Carries the electronics inside a climbing robot's hull and spreads their heat.

- Datum: on the hull's centre line, midway between the track axles and 10 ahead of the hull's middle; x forward, y left.
- Rests on six M4 posts at (-107, ±78), (-42, ±24) and (84, ±22).
- Drive board 80 x 170, centred at (-133, 0): M3 standoffs at x -169 and -97, y ±81 and 0.
- Control board 66 x 80, centred at (56, 0): standoffs at x 27 and 85, y ±36.
- Valve block: two M3 screws from below at (-10, ±14).
- Two motor drivers at (-119, ±44) each shed 4.4 W through a pad of 18 x 14.
- Four upright housings, 19 across, pass at (55, ±52) and (-75, ±52).
- Hull walls inside: x -177 and 157, y ±97. Gearmotors lie 5.5 below.
- Robot is 8 kg class, so grams count. 30 a year.

A flat sheet does all of this: 1.5 mm 5052, laser cut, then drilled where standoffs are pressed in. It conducts heat well and is soft enough for clinched standoffs.

The housings decide the outline. Between them runs a spine 80 wide, which clears each by 2.5 mm. Behind x -92 the sheet widens to 172 for the drive board.

Windows under both boards and behind the valve block take out weight. They stop short of the driver pads, which need unbroken metal beneath them to spread 4.4 W each. Corners have radii of 5 and 6, save two left sharp at (-130, ±33), where the drive board's two windows meet, and the blunt ones where a standoff's lobe meets an edge.

Ten holes of 4.2 take the standoffs, six of 4.5 the post screws and two of 3.4 the valve block's. With no bends, the sheet needs no forming tool and lies level on its six posts.

Clinched M3 standoffs usually want 6 from hole centre to edge. Plain edges would leave the control board's four only 4 and the drive board's six only 5; pressed in freely, they would bulge the edge and hold less. So the sheet swells into a round lobe of radius 6 about each, and no fixture has to back the edges during pressing. The lobes add half a gram in all. A spine widened along its whole length would pass the housings by only 0.5; the lobes stay over 16 from them.

The three rear lobes reach x -175. That is 2 short of the wall, but 0.5 under the ledge that stands 2.5 out from its rim to carry the lid's gasket. The sheet is therefore let down 1 forward of its place, and slid back onto its posts once it is below the ledge.

The model, in CadQuery:

```python
"""Shelf. Carries manifold and boards, and spreads the motor bridges' heat."""

import cadquery as cq

LEFT, RIGHT = 1, -1
SIDES = (LEFT, RIGHT)
CLEARANCE = {2: 2.4, 2.5: 2.9, 3: 3.4, 4: 4.5, 5: 5.5, 6: 6.6}
CUP_XS = (-75, 55)
SHEET_T = 1.5
SHELF_REAR = -174
SHELF_STEP = -92
SHELF_FRONT = 92
SHELF_HALF = 86
SHELF_SPINE = 40
POSTS = [(x, s * y) for x, y in ((-107, 78), (-42, 24), (84, 22)) for s in SIDES]
CUPS = [(x, y) for x in CUP_XS[::-1] for y in (52, -52)]
MANIFOLD_X = (CUPS[0][0] + CUPS[-1][0]) / 2
MANIFOLD_SCREWS = [(0, -14), (0, 14)]
BOARD_INSET = 4
CLINCH_D = 4.2
CLINCH_EDGE = 6  # least distance from a clinched standoff's middle to an edge
DRIVE_BOARD_AT, DRIVE_BOARD = (-133, 0), (80, 170)
CONTROL_BOARD_AT, CONTROL_BOARD = (56, 0), (66, 80)
DRIVE_BOARD_MIDDLE = [(s * (DRIVE_BOARD[0] / 2 - BOARD_INSET), 0) for s in SIDES]  # two more posts, under the sockets' push


def board_holes(size, at=(0, 0)):
    return [(at[0] + i * (size[0] / 2 - BOARD_INSET), at[1] + j * (size[1] / 2 - BOARD_INSET)) for i in (-1, 1) for j in (-1, 1)]


def panel(x0, x1, y0, y1, r):
    return (
        cq.Workplane("XY")
        .center((x0 + x1) / 2, (y0 + y1) / 2)
        .rect(x1 - x0, y1 - y0)
        .extrude(SHEET_T)
        .edges("|Z")
        .fillet(r)
    )


BOARD_POSTS = board_holes(DRIVE_BOARD, DRIVE_BOARD_AT) + [(DRIVE_BOARD_AT[0] + x, y) for x, y in DRIVE_BOARD_MIDDLE] + board_holes(CONTROL_BOARD, CONTROL_BOARD_AT)

left = [(SHELF_FRONT, SHELF_SPINE), (SHELF_STEP, SHELF_SPINE), (SHELF_STEP, SHELF_HALF), (SHELF_REAR, SHELF_HALF)]
shelf = (
    cq.Workplane("XY")
    .polyline(left + [(x, -y) for x, y in left[::-1]])
    .close()
    .extrude(SHEET_T)
    .edges("|Z")
    .fillet(5)
)
for x0, x1, half in ((-164, -130, 70), (-164, -112, 33), (-92, -52, 29), (34, 76, 28)):
    shelf = shelf.cut(panel(x0, x1, -half, half, 6))

# lobes that keep the edges off the standoffs
shelf = shelf.union(cq.Workplane("XY").pushPoints(BOARD_POSTS).circle(CLINCH_EDGE).extrude(SHEET_T))

for d, places in ((CLEARANCE[4], POSTS), (CLINCH_D, BOARD_POSTS), (CLEARANCE[3], [(MANIFOLD_X + x, y) for x, y in MANIFOLD_SCREWS])):
    shelf = shelf.cut(cq.Workplane("XY").pushPoints(places).circle(d / 2).extrude(SHEET_T))

result = shelf
```
